Design the pinion at the heart of a stepped gear in a steering servo. A separate wheel drives it, and it drives the next wheel in turn. It turns in two fixed bronze bushes, each 2.2 mm long with a 2.01 mm bore. Put zero at the lower bush's upper face.

- Upper bush: lower face at 5.3 mm; 0.15 mm of end play wanted
- Both bush seats are closed at their far ends
- Driven wheel: module 0.3, 47 teeth, shift −0.5, at 8.7 mm centres, spanning 3.0 to 5.1 mm; ratio 47:11
- Driving wheel's hub: 0.3 to 2.5 mm, to be carried without slip; its hole is free
- Stall torque: 0.16 N m, about 97 N on the teeth
- Speed: up to 2,500 rpm, greased
- Quantity: 20,000 a year

Eleven teeth of module 0.3 leave a root of only 2.85 mm. A 2 mm bore would leave 0.43 mm under each tooth with 97 N on it. So the pinion is solid and carries its own pivots, turned in one with it from 16MnCr5.

The pivots are 1.99 mm in 2.01 mm bushes and 2 mm long, which keeps them off the closed ends. The body between their shoulders is 5.15 mm, for 0.15 mm of end play.

A shift of +0.5 avoids undercut and answers the wheel's −0.5. Over the lower 2.5 mm, the teeth are turned down to 3.7 mm stubs that press into the hub and take the torque.

After hobbing and case-hardening, the pivots, shoulders and stub tips are ground, as these set the running fit, the end play and the hub's centring. At the upper end the teeth stand 0.1 mm back, so the core alone bears on the bush.

The part in CadQuery (millimetres):

```python
"""Second pinion."""

import math
import cadquery as cq


class Gear:
    def __init__(self, module, teeth, shift, addendum, backlash):
        self.module = module
        self.teeth = teeth
        self.shift = shift
        self.addendum = addendum
        self.backlash = backlash


SECOND_PINION = Gear(0.3, 11, 0.5, 0.9, 0.02)
PRESSURE_ANGLE = 20


def tip_d(gear):
    return gear.module * (gear.teeth + 2 * (gear.addendum + gear.shift))


def root_d(gear):
    return gear.module * (gear.teeth - 2.5 + 2 * gear.shift)


SECOND_L = 5.15
SECOND_STUB_D = 3.7
SECOND_STUB_L = 2.5
EDGE_BREAK = 0.1
PIVOT_D, PIVOT_L = 1.99, 2  # the second pinion is cut on its shaft, whose ends run in bushes
SMALL_LEAD_IN = 0.2


def polar(r, degrees):
    return r * math.cos(math.radians(degrees)), r * math.sin(math.radians(degrees))


def teeth(gear, outer):
    """The outline of involute teeth up to the diameter outer, one of them on +X."""
    top, foot, pressure = outer / 2, root_d(gear) / 2, math.radians(PRESSURE_ANGLE)
    pitch_d = gear.module * gear.teeth
    base = pitch_d / 2 * math.cos(pressure)
    thickness = gear.module * (math.pi / 2 + 2 * gear.shift * math.tan(pressure)) - gear.backlash

    def half(r):
        roll = math.acos(min(base / r, 1))
        return math.degrees(thickness / pitch_d + math.tan(pressure) - pressure - math.tan(roll) + roll)

    step, middle = 360 / gear.teeth, (base + top) / 2
    outline = cq.Workplane("XY").moveTo(*polar(foot, -half(foot)))
    for at in (k * step for k in range(gear.teeth)):
        outline = (
            outline.lineTo(*polar(base, at - half(base)))
            .threePointArc(polar(middle, at - half(middle)), polar(top, at - half(top)))
            .threePointArc(polar(top, at), polar(top, at + half(top)))
            .threePointArc(polar(middle, at + half(middle)), polar(base, at + half(base)))
            .lineTo(*polar(foot, at + half(foot)))
            .threePointArc(polar(foot, at + step / 2), polar(foot, at + step - half(foot)))
        )
    return outline.close()


def turned(*profile):
    """A solid of revolution about Z from (diameter, z) corners."""
    return (
        cq.Workplane("XZ")
        .polyline([(d / 2, z) for d, z in profile])
        .close()
        .revolve(360, (0, 0, 0), (0, 1, 0))
    )


def pinion_profile(gear, length, stub_d, stub_l):
    """A pinion's turned outline as (diameter, z), from the end with the stub teeth. The teeth stand back from its ends, so that only the core bears there."""
    core = root_d(gear) - EDGE_BREAK
    return [(core, 0), (stub_d, SMALL_LEAD_IN), (stub_d, stub_l), (tip_d(gear), stub_l), (tip_d(gear), length - EDGE_BREAK), (core, length)]


def pivot_profile():
    """One end of the second pinion's shaft as (diameter, distance from its shoulder), from the tip."""
    return [(PIVOT_D - 2 * SMALL_LEAD_IN, PIVOT_L), (PIVOT_D, PIVOT_L - SMALL_LEAD_IN), (PIVOT_D, 0)]


def pinion(gear, length, stub_d, stub_l):
    """Its teeth are turned down to stubs at z = 0, and these key it into its wheel."""
    blank = turned((0, 0), *pinion_profile(gear, length, stub_d, stub_l), (0, length))
    return teeth(gear, tip_d(gear) + EDGE_BREAK / 2).extrude(length).intersect(blank)


part = pinion(SECOND_PINION, SECOND_L, SECOND_STUB_D, SECOND_STUB_L)
for shoulder, way in ((0, -1), (SECOND_L, 1)):
    part = part.union(turned(*((d, shoulder + way * out) for d, out in ((0, PIVOT_L), *pivot_profile(), (0, 0)))))

result = part
```
